The piston of a 10 mm pneumatic cylinder consists of two identical pieces clamped face to face on the rod, and this is one of them; 2,000 cylinders a year take 4,000. At the joint face it houses half the width of a ring magnet (8 x 6 x 3 mm), of a guide ring (10 x 8.5 x 4.5 mm) and of a 3 x 1 mm O-ring that must seal both rod and joint, and beyond these it carries its own 10 x 6 x 2.2 mm lip seal, while switches outside the cylinder sense the magnet. The pair sits on a 3 mm spigot against the rod's 3.96 mm shoulder, sharing 20.5 mm of length with a 4 mm nut tightened to 0.7 N m and 2.2 mm of spanner flats, and air at 8 bar pushes it with up to 63 N.

Splitting the piston at its middle lets closed rings, the magnet and the guide ring, drop on without being stretched. Each piece is turned from brass bar, which machines cleanly and doesn't short-circuit the magnet's field as steel would.

- **Length:** 7 mm, so the pair takes 14 of the 14.3 mm available.
- **Outside:** 9.6 mm, 0.2 mm clear of the bore.
- **Ring seats:** 1.6 mm deep from the joint for the magnet and 2.35 mm for the guide ring. Each ring has 0.2 mm of end play, so the clamp load stays in the brass.
- **Lip seal groove:** 6 mm in diameter and 2.5 mm wide, behind a 1.2 mm rim.
- **O-ring:** a 45° countersink in each half presses it on rod and joint.

The nut pulls with about 0.7 / (0.2 x 0.003) = 1,170 N. On the 4.8 mm² under the rod's shoulder that is 245 MPa, so the bar should be half-hard.

The part in build123d (millimetres):

```python
"""Piston half. The countersinks of the two halves make a vee, which presses the O-ring on the rod and on both of them."""

from build123d import *

RUNNING = 0.04
SLIP = 0.1
BORE = 10
PISTON_D = 9.6
PISTON_HOLE = 3.1
PISTON_VEE = 5.1
PISTON_L, PISTON_LIP = 7, 1.2  # of one half
MAGNET_HOLE = 6
MAGNET_SEAT = 3.2
BAND_HOLE = 8.5
BAND_SEAT = 4.7
LIP_SEAL_D, LIP_SEAL_W, SEAL_PLAY = 6, 2.2, 0.3
SUB = Mode.SUBTRACT


def turned(*outline):
    """A round piece from its half section, as (diameter, z)."""
    with BuildPart() as piece:
        with BuildSketch(Plane.XZ):
            Polygon(*[(d / 2, z) for d, z in outline], align=None)
        revolve(axis=Axis.Z)
    return piece.part


def cut_groove(d, z, width):
    """Takes a ring out of the piece in hand, down to the diameter d."""
    add(turned((d, z), (2 * BORE, z), (2 * BORE, z + width), (d, z + width)), mode=SUB)


PISTON_OUTSIDE = [(PISTON_D, 0), *[(d, PISTON_L - seat / 2) for d, seat in ((PISTON_D, BAND_SEAT), (BAND_HOLE - RUNNING, BAND_SEAT), (BAND_HOLE - RUNNING, MAGNET_SEAT),
                                                                            (MAGNET_HOLE - SLIP, MAGNET_SEAT), (MAGNET_HOLE - SLIP, 0))]]

with BuildPart() as half:
    add(turned((PISTON_HOLE, 0), *PISTON_OUTSIDE, (PISTON_VEE, PISTON_L), (PISTON_HOLE, PISTON_L - (PISTON_VEE - PISTON_HOLE) / 2)))
    cut_groove(LIP_SEAL_D, PISTON_LIP, LIP_SEAL_W + SEAL_PLAY)

result = half.part
```
